A 155 g battery, 34 x 72 mm on its upper face, is strapped up against the flat underside of a quadcopter's floor and must not creep along it; allow 3 N sideways. It must also stay clear of what lies on that face. From the floor's centre, four flush screw heads, 6.8 mm across, sit at x and y of ±15.25 mm. A cable tie 1 mm thick crosses at y 33. The strap's slots begin at x ±16.5 mm. An opening for a plug spans x 0 to 12 and y -28.8 to -19.2 and has to stay free. The craft flies outdoors, and five of these parts are needed each year.

Grip and spacing can both come from one piece of rubber sheet between battery and floor. EPDM stands weather and grips the pack's wrapping; with friction around 0.8, a strap pull of 5.5 N, less the pack's weight of 1.5 N, already holds 3 N, and any strap is drawn tighter than that.

The sheet is 2 mm thick, so the battery passes the cable tie with 1 mm to spare and never rests on a screw head. The outline is 22 x 38 mm. Its long edges stay 0.8 mm inside the screw heads, and its end stops 0.2 mm short of the plug's opening. The corners have a 4 mm radius, so they don't start to peel.

It is cut straight from sheet to a drawn outline, as a die wouldn't pay for five pieces, and is glued to the floor.

The model, in build123d:

```python
"""Battery pad. Keeps the pack from sliding and off the screw heads"""

from build123d import *

GRIP, GRIP_T, GRIP_CORNER = (22, 38), 2, 4

with BuildPart() as part:
    with BuildSketch():
        RectangleRounded(*GRIP, GRIP_CORNER)
    extrude(amount=GRIP_T)

result = part.part
```
